This is the first swinging section of a SCARA arm, between shoulder and elbow; 24 a year. Heights are from its underside.

- The two upright axes are 205 mm apart.
- Shoulder reducer: output ring Ø90, twelve M3 threads on Ø84, meets the link from below at height 37.
- Elbow reducer: output ring Ø80, twelve M3 threads on Ø74, stands on the link at height 6.
- Two covers with O-rings keep the reducers' grease in. The shoulder's sits on the link at height 43, with a Ø34 plug and four M3 screws on Ø52; the elbow's is a Ø44 lid, 2.5 mm thick and flush with the underside, with a Ø24 plug and four M3 screws on Ø33.
- Flat cables roll round both reducers: in a Ø106.4 cup up to height 35 at the shoulder, and in a Ø92 room from 24.5 to 41 at the elbow. They meet in two plug joints, 28 mm tall with their holder, which must be reached from below.
- Shoulder stop pads lie 59 to 76 mm from the axis, up to height 8. They strike faces 27 mm apart with 11 kN.
- A steel elbow stop, 20.9 mm wide, sits at height 41 and reaches 66 mm from the elbow axis. The forearm's stop lug strikes its pads with 8 kN.
- The forearm sweeps past at height 57. Round the elbow axis its Ø84 boss reaches down to 52.5, and a stop lug of 46 mm radius turns between 42.5 and 52.
- Tool push: 300 N upward, 425 mm from the shoulder.

Two reducer seats, two cable rooms and a stop have to keep their places to each other, so I mill the link from one 6061 billet, from below and then from above. Deep pockets get 4.5 mm corners for the cutter.

The beam is 43 mm deep and hollow from below, with 8.5 mm side walls and a 5 mm ceiling. That gives the plug joints room behind a screwed cover. At mid-beam the push bends it with about 97 Nm; with I near 2.1 × 10⁵ mm⁴ that is some 14 MPa. The cable windows beside the housings are weaker places and need a proof load. A 30 × 4 mm rib on top uses the height left under the forearm, with 1 mm to spare.

The stop lug is 27 mm wide and 9 mm high and runs into the beam above. Its root alone sees 106 MPa; the thin housing behind it needs testing. The elbow stop lies in a 21 mm pocket, so the pocket's walls take the blow, with a single M5 to hold it down.

The part in CadQuery (millimetres):

```python
"""Inner link."""

import math
import cadquery as cq

PITCH = {3: 0.5, 4: 0.7, 5: 0.8, 6: 1.0}
CLEAR = {3: 3.4, 4: 4.5, 5: 5.5, 6: 6.6, 8: 9.0}
COUNTERBORE = {3: 6.0, 4: 8.0, 5: 10.0, 8: 14.0}
LEAD = 0.5  # lead-in chamfer
CORNER = 4.5  # upright inside corners of deep pockets
COVER_SINK = 3.2  # cover and button heads lie flush
COVER_GAP = 0.5  # round covers and plates, for the cut's scatter and the paint


def ring(pcd, count, start=0.0, at=(0, 0)):
    """Evenly spaced places on a bolt circle."""
    turns = [math.radians(start + 360 * k / count) for k in range(count)]
    return [(at[0] + pcd / 2 * math.cos(t), at[1] + pcd / 2 * math.sin(t)) for t in turns]


def both_sides(*spots):
    return [(x, side * y) for side in (1, -1) for x, y in spots]


def polar(r, angle, at=(0, 0)):
    return ring(2 * r, 1, angle, at)[0]


AXIS = [(0, 0)]
L1 = 205
GEAR_20 = dict(outer=90, outer_pcd=84, screws=12)
GEAR_17 = dict(outer=80, outer_pcd=74, screws=12)
EARTH_THREAD = 6.3
CHAMBER_D = 107  # the shoulder housing's bore, in which the ribbons roll
CUP_SCREWS = ring(99, 3, 60)
STOP_THREAD = 10.5
STOP_KEY_W, STOP_KEY_END, STOP_KEY_SCREW = 21, 66, [(58, 0)]  # the elbow's block lies in a pocket of the beam
SHOULDER_D, INNER_H, ELBOW_D, BEAM_BOTTOM, BEAM_TOP = 114, 56, 98, 9, 52
RIB_W, SECTOR_ANGLE = 30, 53
RIB_FILLET = 4.5
LUG_W, LUG_END, LUG_R = 27, 77, 5
RECESS_FLOOR = 43
GEAR_FACE, CHAMBER_TOP = 37, 35
HUB_PLUG = 34
HUB_SCREWS, HUB_THREAD = ring(52, 4, 45), 3.8  # blind, over the gear's grease
BEAM_WALL, BEAM_CEILING, BEAM_LEDGE, BEAM_BOSS_R = 8.5, 47, 6, 4
BEAM_COVER_SCREWS, COVER_THREAD = both_sides((66, 48.3), (108, 46.6), (150, 45)), 7.5
ELBOW_BORE, LOOP_BORE, ELBOW_FLOOR, ELBOW_GEAR_SEAT, ELBOW_BOSS, ELBOW_BOSS_TOP = 94, 92, 6, 3.1, 40, 12
LOOP_FLOOR = 24.5
LOOP_TOP = 41
SLIP_T = 0.5
LID_D = 44
LID_T = 2.5
LID_PLUG = 24
LID_SCREWS = ring(33, 4)
LID_THREAD = 6.5
SLOT_CUTTER = 50  # ribbons' windows through both housings
SHOULDER_WINDOW, SHOULDER_WINDOW_Y, SHOULDER_WINDOW_H = (46, 90.5), 10, 14
ELBOW_WINDOWS = both_sides(polar(39.5, 147, (L1, 0)))
TONGUE_WALL = 3.5  # round the stop's pocket
COUPLER_X = 117
COUPLER_SCREWS = both_sides((0, 7))
BEAM_EARTH = [(94, 0)]
BOSS_THREAD = 6


def outer_holes(gear, at=(0, 0)):
    return ring(gear["outer_pcd"], gear["screws"], 180 / gear["screws"], at)


def moved(spots, x, y=0):
    return [(x + a, y + b) for a, b in spots]


def level(z):
    return cq.Workplane("XY", origin=(0, 0, z))


def drill(spots, d, z0, z1):
    """Plain holes between two heights."""
    return level(min(z0, z1)).pushPoints(spots).circle(d / 2).extrude(abs(z1 - z0))


def tap(spots, size, face, depth):
    """Blind threads, upward from the face or (depth below 0) downward, with the tap drill's run-out."""
    run_out = math.copysign(1.6 * PITCH[size], depth)
    return drill(spots, size, face, face + depth).union(
        drill(spots, size - PITCH[size], face, face + depth + run_out)
    )


def lead_in(spots, d, face, size):
    """A 45 degree mouth on holes that run upward from the face or (size below 0) downward."""
    way = cq.Vector(0, 0, math.copysign(1, size))
    return cq.Workplane("XY").newObject(
        [cq.Solid.makeCone(d / 2 + abs(size), d / 2, abs(size), cq.Vector(x, y, face), way) for x, y in spots]
    )


def hull(r0, r1, span, z0, z1):
    """Two circles on the x axis and the tangents between them."""
    lean = math.degrees(math.acos((r0 - r1) / span))
    a, b = polar(r0, lean), polar(r1, lean, (span, 0))
    return (
        level(z0)
        .moveTo(*a)
        .lineTo(*b)
        .threePointArc((span + r1, 0), (b[0], -b[1]))
        .lineTo(a[0], -a[1])
        .threePointArc((-r0, 0), a)
        .close()
        .extrude(z1 - z0)
    )


def rounded(length, width, r, x, z0, z1):
    return level(z0).center(x, 0).rect(length, width).extrude(z1 - z0).edges("|Z").fillet(r)


ELBOW_AT = [(L1, 0)]
ELBOW_STOP_SCREW = [(L1 - x, -y) for x, y in STOP_KEY_SCREW]


def beam(z0, z1, inset=0):
    return hull(SHOULDER_D / 2 - inset, ELBOW_D / 2 - inset, L1, z0, z1)


def shoulder_with(width, end, fillet_r, z0, z1):
    """The shoulder housing with a tongue toward the elbow."""
    return (
        level(z0)
        .circle(SHOULDER_D / 2)
        .extrude(z1 - z0)
        .union(level(z0).box(end, width, z1 - z0, centered=(False, True, False)))
        .edges("|Z")
        .filter(lambda e: 0 < e.Center().x < end - 1 and abs(e.Center().y) > 1)
        .fillet(fillet_r)
    )


def lug(z0, z1):
    return shoulder_with(LUG_W, LUG_END, LUG_R, z0, z1).edges("|Z and >X").fillet(LUG_R)


def rib(z0, z1):
    return shoulder_with(RIB_W, L1, RIB_FILLET, z0, z1).cut(drill(ELBOW_AT, ELBOW_BORE, z0, z1))


def sector(z0, z1):
    inner, outer = (
        [polar(d / 2, angle, ELBOW_AT[0]) for angle in (-SECTOR_ANGLE, 0, SECTOR_ANGLE)]
        for d in (ELBOW_BORE, ELBOW_D)
    )
    return (
        level(z0)
        .moveTo(*inner[0])
        .threePointArc(inner[1], inner[2])
        .lineTo(*outer[2])
        .threePointArc(outer[1], outer[0])
        .close()
        .extrude(z1 - z0)
    )


def stop_pocket(z0, z1, grow=0.0):
    """The room of the elbow's stop key, from the axis toward the shoulder."""
    return rounded(STOP_KEY_END + 2 * grow, STOP_KEY_W + 2 * grow, CORNER, L1 - STOP_KEY_END / 2, z0, z1)


def beam_room(z0, z1, grow=0.0):
    """The pocket in the beam's underside; grown, the seat of its cover."""
    margin = BEAM_LEDGE + 1 - grow
    room = (
        beam(z0, z1, BEAM_WALL - grow)
        .cut(drill(AXIS, SHOULDER_D + 2 * margin, z0, z1))
        .cut(rounded(2 * (LUG_END + margin), LUG_W + 2 * margin, LUG_R + margin, 0, z0, z1))
        .cut(drill(ELBOW_AT, ELBOW_D + 2 * margin, z0, z1))
    )
    if not grow:
        room = room.cut(drill(BEAM_COVER_SCREWS, 2 * BEAM_BOSS_R, z0, z1))
        room = room.cut(stop_pocket(z0, z1, TONGUE_WALL))

    def kinked(e):
        """All but the ends of the round corners of the lug and the stop's pocket."""
        c = e.Center()
        return abs(c.y) > LUG_W or c.x < LUG_END - LUG_R - 1 or c.x > 145

    return room.edges("|Z").filter(kinked).fillet(CORNER + 0.3 * grow)


part = (
    beam(BEAM_BOTTOM, BEAM_TOP)
    .union(lug(0, BEAM_BOTTOM))
    .union(level(0).pushPoints(ELBOW_AT).circle(ELBOW_D / 2).extrude(BEAM_BOTTOM))
    .union(rib(BEAM_TOP, INNER_H))
    .union(sector(BEAM_TOP, INNER_H))
)

# shoulder housing
part = (
    part.cut(drill(AXIS, CHAMBER_D, RECESS_FLOOR, INNER_H))
    .cut(drill(AXIS, CHAMBER_D, 0, CHAMBER_TOP))
    .cut(drill(AXIS, GEAR_20["outer"], CHAMBER_TOP, GEAR_FACE))
    .cut(lead_in(AXIS, GEAR_20["outer"], CHAMBER_TOP, LEAD))
    .cut(drill(AXIS, HUB_PLUG, GEAR_FACE, RECESS_FLOOR))
    .cut(lead_in(AXIS, HUB_PLUG, RECESS_FLOOR, -LEAD))
    .cut(drill(outer_holes(GEAR_20), CLEAR[3], GEAR_FACE, RECESS_FLOOR))
    .cut(tap(HUB_SCREWS, 3, RECESS_FLOOR, -HUB_THREAD))
    .cut(drill(CUP_SCREWS, CLEAR[3], CHAMBER_TOP, RECESS_FLOOR))
)

# elbow housing
part = (
    part.cut(drill(ELBOW_AT, ELBOW_BORE, LOOP_TOP, BEAM_TOP))
    .cut(drill(ELBOW_AT, LOOP_BORE, LOOP_FLOOR, LOOP_TOP))
    .cut(drill(ELBOW_AT, GEAR_17["outer"], ELBOW_FLOOR, LOOP_FLOOR))
    .cut(lead_in(ELBOW_AT, GEAR_17["outer"], LOOP_FLOOR, -LEAD))
    .union(level(ELBOW_FLOOR).pushPoints(ELBOW_AT).circle(ELBOW_BOSS / 2).extrude(ELBOW_BOSS_TOP - ELBOW_FLOOR))
    .cut(drill(ELBOW_AT, LID_PLUG, 0, ELBOW_BOSS_TOP))
    .cut(drill(ELBOW_AT, LID_D + 2 * COVER_GAP, 0, LID_T))
    .cut(lead_in(ELBOW_AT, LID_PLUG, LID_T, LEAD))
    .cut(drill(outer_holes(GEAR_17, ELBOW_AT[0]), CLEAR[3], 0, ELBOW_FLOOR))
    .cut(drill(outer_holes(GEAR_17, ELBOW_AT[0]), COUNTERBORE[3], 0, ELBOW_GEAR_SEAT))
    .cut(tap(moved(LID_SCREWS, L1), 3, LID_T, LID_THREAD))
    .cut(stop_pocket(LOOP_TOP, INNER_H))
    .cut(tap(ELBOW_STOP_SCREW, 5, LOOP_TOP, -STOP_THREAD))
)

# hollow beam and the ribbons' windows
part = (
    part.cut(beam_room(BEAM_BOTTOM, BEAM_CEILING))
    .cut(beam_room(BEAM_BOTTOM, BEAM_BOTTOM + COVER_SINK, BEAM_LEDGE))
    .cut(tap(BEAM_COVER_SCREWS, 3, BEAM_BOTTOM + COVER_SINK, COVER_THREAD))
    .cut(tap(moved(COUPLER_SCREWS, COUPLER_X), 3, BEAM_CEILING, BOSS_THREAD))
    .cut(tap(BEAM_EARTH, 4, BEAM_CEILING, EARTH_THREAD))
)
for x in SHOULDER_WINDOW:
    part = part.cut(
        level(CHAMBER_TOP - SHOULDER_WINDOW_H)
        .center(x, 0)
        .slot2D(SLOT_CUTTER + 2 * SHOULDER_WINDOW_Y, SLOT_CUTTER, 90)
        .extrude(SHOULDER_WINDOW_H)
    )
for spot in ELBOW_WINDOWS:
    part = part.cut(drill([spot], SLOT_CUTTER, LOOP_FLOOR + SLIP_T, LOOP_TOP))

result = part
```
